- Hold a robot's cable harness still at one end of the length that twists when the robot turns, so that no twist reaches the connectors.
- The harness is a flat bundle, 41 wide and 21 mm high, wrapped in rubber tape where it is held.
- It lies on a flat seat of at least 76 × 17 mm, with its width along the 76.
- The seat has two M5 threads, 62 mm apart, centred on the bundle.
- In the tighter of its two places, a plate lies 23 mm above the seat.
- Twist at the held end: 170° each way over 0.65 m of harness.
- Indoors, with some oil and condensate.
- Two in each robot, 800 a year.

The bundle needs a bridge with an inside of 41 × 21 mm and a foot on each side. One strip of DC01, laser-cut and folded four times to a hat section, gives that without tooling.

Height decides the sheet. With 21 mm inside and 23 mm available, 2 mm sheet would touch the plate above. Sheet of 1.5 mm makes the clamp 22.5 mm high and leaves 0.5 mm.

The strip is 14 mm wide, which stays on the 17 mm seat, and 74 mm long over its feet. The holes are 5.5 mm, 62 mm apart. That puts each M5 head about 3 mm clear of the bend. The inner bend radius equals the sheet's thickness, and the rubber tape takes up the rounded corners. Powder coat protects the steel from condensate.

CAD program (CadQuery, mm):

```python
"""Harness clamp. It grips the harness, which is wrapped in rubber tape there."""

import cadquery as cq

# the clamp's own frame: the seat is z = 0, and the bundle's middle lies over the origin
BUNDLE = (41, 21)
CLAMP_T = 1.5
CLAMP_W = 14
CLAMP_HOLES = 62
CLEARANCE = 5.5  # M5

t, (wide, high), end = CLAMP_T, BUNDLE, CLAMP_HOLES / 2 + 6

# the face toward the seat and the harness, then back along the outside
profile = [
    (-end, 0), (-wide / 2, 0), (-wide / 2, high), (wide / 2, high), (wide / 2, 0), (end, 0),
    (end, t), (wide / 2 + t, t), (wide / 2 + t, high + t), (-wide / 2 - t, high + t), (-wide / 2 - t, t), (-end, t),
]

result = (
    cq.Workplane("XZ")
    .polyline(profile)
    .close()
    .extrude(CLAMP_W / 2, both=True)
    # the inner bend radius is t
    .edges("|Y and (not (<Z or >Z or <X or >X))")
    .fillet(t)
    .edges("|Y and (<Z or >Z) and (not (<X or >X))")
    .fillet(2 * t)
)

# Clearance holes
result = (
    result.copyWorkplane(cq.Workplane("XY", origin=(0, 0, t)))
    .pushPoints([(-CLAMP_HOLES / 2, 0), (CLAMP_HOLES / 2, 0)])
    .hole(CLEARANCE)
)
```
